Inside an optical plug, a fibre ferrule must stay pressed against a plastic lens block, with 5 to 15 N along the fibres. Together they are 14.5 mm long, and the block is 8 mm wide. Heights count from the circuit board under them: the fibres' axis is at 1.75 mm, the block's top at 3.25 mm and the housing's roof at 4.45 mm. The block's outer end has a barb 0.3 mm proud at 2.9 mm and a key 3.6 mm wide. A rubber sleeve of the same width leaves the ferrule's outer end round the fibres. The joint is made once, from above, at a rate of 200,000 a year, and then sits at up to 70 °C or more for years.

The force must last for years in heat, which rules out a plastic clip that creeps. I bend one strip of full-hard stainless 301, 0.2 mm thick and 8 mm wide, into a bracket with two jaws, made in a progressive die. Its inside bend radii are 0.8 mm, four times the thickness.

The back lies flat over the stack and clears the roof by 0.1 mm. Each jaw slopes inward to a knee close to the height of the fibres' axis, so the push does not tip the ferrule. The knees stand about 0.5 mm a side too close when free; sprung apart, they should press with about 9 N, which has to be measured. Below the knees the ends flare out, so the clip rides over the stack as it is pushed down, and one knee snaps under the barb.

A 3.8 mm slot forks both jaws round the key and the fibre sleeve, which centre the clip. Both ends are alike, so it fits either way round.

CAD program (CadQuery, mm):

```python
"""Ferrule clip, drawn free.

x runs along the fibres from the middle of the stack; z = 0 is the middle of the back's thickness, 4.25 mm above the circuit board.
"""

import math

import cadquery as cq

LENS_L = 6.5
LENS_W = 8
MT_L = 8
MT_BOOT_W = 3.6
CLIP_T = 0.2
CLIP_R = 0.8
CLIP_W = LENS_W
CLIP_SLOT = MT_BOOT_W + 0.2
CLIP_SPAN = (MT_L + LENS_L) / 2
CLIP_FORK, CLIP_TIP_R = CLIP_SPAN - 3, 0.5
CLIP_JAW = [(CLIP_SPAN + 1.05, 0), (CLIP_SPAN - 0.6, -2.6), (CLIP_SPAN + 0.3, -3.65)]  # drawn free; fitted, it presses with 9 N on the fibres' axis
SIDES = (1, -1)


def strip(points, thickness, radius):
    """The section of a bent strip, from the corners of its middle line and its inside radius."""
    middle = [cq.Vector(x, z) for x, z in points]
    half = thickness / 2
    r = radius + half

    def normal(direction):
        return cq.Vector(-direction.y, direction.x)

    start = middle[0] + normal((middle[1] - middle[0]).normalized()) * half
    section = cq.Workplane("XZ").moveTo(start.x, start.y)
    for line in (middle, middle[::-1]):  # up one side of the strip and back down the other
        for before, corner, after in zip(line, line[1:], line[2:]):
            u = (corner - before).normalized()
            v = (after - corner).normalized()
            turn = math.copysign(1, u.cross(v).z)
            setback = r * math.tan(u.getAngle(v) / 2)
            centre = corner - u * setback + normal(u) * (turn * r)
            a = corner - u * setback + normal(u) * half
            b = corner + v * setback + normal(v) * half
            mid = centre + (corner - centre).normalized() * (r - turn * half)
            section = section.lineTo(a.x, a.y).threePointArc((mid.x, mid.y), (b.x, b.y))
        n = normal((line[-1] - line[-2]).normalized())
        for end in (line[-1] + n * half, line[-1] - n * half):
            section = section.lineTo(end.x, end.y)
    return section.close()


CLIP = [(-x, z) for x, z in CLIP_JAW[::-1]] + CLIP_JAW

# forked at both ends, so it fits either way round
forks = (
    cq.Workplane("XY")
    .pushPoints([(s * (CLIP_SPAN + CLIP_FORK / 2), 0) for s in SIDES])
    .rect(2 * CLIP_SPAN - CLIP_FORK, CLIP_SLOT)
    .extrude(CLIP_SPAN, both=True)
)

clip = (
    strip(CLIP, CLIP_T, CLIP_R)
    .extrude(CLIP_W / 2, both=True)
    .cut(forks)
    .edges()
    .filter(lambda e: abs(e.Length() - CLIP_T) < 0.001 and e.Center().z < CLIP[0][1] + 0.01)
    .fillet(CLIP_TIP_R)
)

result = clip
```
